Datum: x outward from the rail's centreline, y backward from the crossbeam's middle, z up from the rail blocks' tops.

- Job: joins one end of a moving gantry beam to its rail and carries its drive.
- Below: two rail blocks centred at y −80 and 235, each with four M8 threads, 40 x 40, 10 deep.
- Above: beam foot over x −35 to 136, y ±135; four M10 screws at x −10 and 115, y ±118; an 8 mm dowel at (52, 118) locates it both ways.
- Above, behind it: flat motor plate; M8 screws at x −10.2 and 109.8, y 148 and 292. Its 67.7 mm pinion passes down at (89.8, 220), and its reducer's 70 mm nose stays there, reaching 12 below the motor plate; both are 4.6 further out while being fitted.
- Outer edge: two M6 at y 182 and 258. End edges: two M5 each, x 20 and 102.
- Two 4 mm oil pipes pass at x −31, y 150 and 162.
- A proximity switch at x 102 reads the front end, y −135, from 2 below.
- Keep outside x −40.
- Load: 2.1 kN drive thrust, 1.7 kN weight.
- 200 a year.

Everything here meets on two parallel faces, so the part is a plate: 6061, 178 x 440 x 20, milled and anodised. The holes in its edges are drilled in a jig.

The beam foot and the motor plate both lie over the rail blocks' screws. Those heads are therefore sunk 8.6 deep in 15 mm counterbores, and an M8 x 20 screw still reaches 8.6 into the block. The 20 mm thickness also gives the M10 beam screws 18 mm of thread in aluminium, and leaves room for M6 and M5 threads at mid-thickness in the edges.

The pinion window is 82 across. Out of mesh the pinion reaches 33.8 + 4.6 = 38.4 from the window's centre, so it passes with 2.6 to spare. The reducer's nose is the tighter fit: it reaches 35 + 4.6 = 39.6, which leaves 1.4. The dowel hole is 8.03, a slip fit that locates the beam both ways. The front end lies at y −135, where the switch expects it. Two 5.5 holes pass the oil pipes.

CAD program (build123d, mm):

```python
"""Foot plate right.

x runs from the bed's middle and z from the floor: the brief's datum lies at x 910, z 725. y is the same.
"""

import math
from functools import cache
from build123d import *

UP = (0, 0, 1)
RIGHT = (1, 0, 0)
FRONT = (0, -1, 0)
BACK = (0, 1, 0)
SIDES = (1, -1)
UNDER_Z = (Align.CENTER, Align.CENTER, Align.MAX)
PITCH = {3: 0.5, 4: 0.7, 5: 0.8, 6: 1, 8: 1.25, 10: 1.5, 12: 1, 20: 2.5}  # M12 x 1 for the switches
CLEAR = {3: 3.4, 4: 4.5, 5: 5.5, 6: 6.6, 8: 9, 10: 11}
COUNTERBORE = {4: 8, 5: 10, 6: 11, 8: 15}
BLOCK = {30: (45, 6, 60, 97.4, 40, 40, 8, 10), 20: (30, 4.6, 44, 77.5, 36, 32, 5, 6), 15: (28, 4.3, 34, 61.4, 26, 26, 4, 5)}
MODULE = 2
TEETH = 30
HELIX = 19.528
TOOTH_PITCH = math.pi * MODULE / math.cos(math.radians(HELIX))
PINION_R = TEETH * TOOTH_PITCH / (2 * math.pi)
RACK_W = 24
MESH = RACK_W - MODULE + PINION_R  # from the rack's back to the pinion's axis
SEAT_Z = 680
Y_RAIL_X = 910
Y_RACK_X = 946
Y_BLOCKS, Y_MOTOR_X, Y_MOTOR_Y = (-80, 235), Y_RACK_X + MESH, 220
FOOT_IN, FOOT_OUT, FOOT_FRONT, FOOT_BACK, FOOT_T = 872, 1050, -135, 305, 20
FOOT_Z = SEAT_Z + BLOCK[30][0]
FOOT_MID, FOOT_TOP = FOOT_Z + FOOT_T / 2, FOOT_Z + FOOT_T
BEAM_SCREWS, BEAM_DOWEL = [(x, s * 118) for x in (900, 1025) for s in SIDES], (962, 118)
Y_PLATE_SLOTS = [(x, s * 72) for x in (-100, 20) for s in SIDES]
PUSH_FIX = (38, 10)
Y_SWITCH_X = 1012
WIPER_SCREWS_X = (930, Y_SWITCH_X)
OIL_HOLE_X, OIL_HOLES_Y = 879, (150, 162)
WINDOW_D = 82  # passes the pinion, out of mesh
DOWEL_SLIP = 8.03


def outline(plane, corners):
    """A closed outline on a plane; a third number rounds that corner."""
    with BuildSketch(plane) as sketch:
        with BuildLine():
            Polyline(*[corner[:2] for corner in corners], close=True)
        make_face()
        for x, y, *radius in corners:
            if radius:
                fillet(sketch.vertices().sort_by_distance((x, y, 0))[0], radius[0])
    return sketch.sketch


def along_z(corners, z0, z1, mode=Mode.ADD):
    """Extrudes an outline of (x, y) corners."""
    extrude(outline(Plane.XY.offset(z0), corners), z1 - z0, dir=UP, mode=mode)


def rect(u0, u1, v0, v1, *radius):
    return [(u0, v0, *radius), (u1, v0, *radius), (u1, v1, *radius), (u0, v1, *radius)]


def seats(points, way, frame=Location()):
    """Places on a face whose outward normal is way."""
    return [frame * Plane(point, z_dir=way).location for point in points]


def drill(points, way, d, depth):
    with Locations(*seats(points, way)):
        Cylinder(d / 2, depth, align=UNDER_Z, mode=Mode.SUBTRACT)


def tap(points, way, m, depth):
    """Blind tapped holes, drilled three pitches deeper."""
    drill(points, way, m, depth)
    drill(points, way, m - PITCH[m], depth + 3 * PITCH[m])


def counterbore(points, way, m, depth, sink):
    drill(points, way, CLEAR[m], depth)
    drill(points, way, COUNTERBORE[m], sink)


def block_holes(size):
    """A carriage block's four holes: along the rail and across it."""
    return [(a * BLOCK[size][4] / 2, b * BLOCK[size][5] / 2) for a in SIDES for b in SIDES]


def y_block_screws(z):
    return [(Y_RAIL_X + v, y + u, z) for y in Y_BLOCKS for u, v in block_holes(30)]


def foot_plate():
    """Joins two rail blocks, the beam's foot and the motor plate"""
    with BuildPart() as plate:
        along_z(rect(FOOT_IN, FOOT_OUT, FOOT_FRONT, FOOT_BACK, 3), FOOT_Z, FOOT_TOP)
        counterbore(y_block_screws(FOOT_TOP), UP, 8, FOOT_T, 8.6)
        drill([(x, y, FOOT_TOP) for x, y in BEAM_SCREWS], UP, 10, FOOT_T)
        drill([(OIL_HOLE_X, y, FOOT_TOP) for y in OIL_HOLES_Y], UP, 5.5, FOOT_T)
        drill([(Y_MOTOR_X, Y_MOTOR_Y, FOOT_TOP)], UP, WINDOW_D, FOOT_T)
        drill([(Y_MOTOR_X + u, Y_MOTOR_Y + v, FOOT_TOP) for u, v in Y_PLATE_SLOTS], UP, 8, FOOT_T)
        tap([(FOOT_OUT, Y_MOTOR_Y + s * PUSH_FIX[0], FOOT_MID) for s in SIDES], RIGHT, 6, 12)
        tap([(x, FOOT_FRONT, FOOT_MID) for x in WIPER_SCREWS_X], FRONT, 5, 10)
        tap([(x, FOOT_BACK, FOOT_MID) for x in WIPER_SCREWS_X], BACK, 5, 10)
    return plate.part


@cache
def make_foot_plate_right():
    """Locates the beam both ways."""
    with BuildPart() as plate:
        add(foot_plate())
        drill([(*BEAM_DOWEL, FOOT_TOP)], UP, DOWEL_SLIP, FOOT_T)
    return plate.part


result = make_foot_plate_right()
```
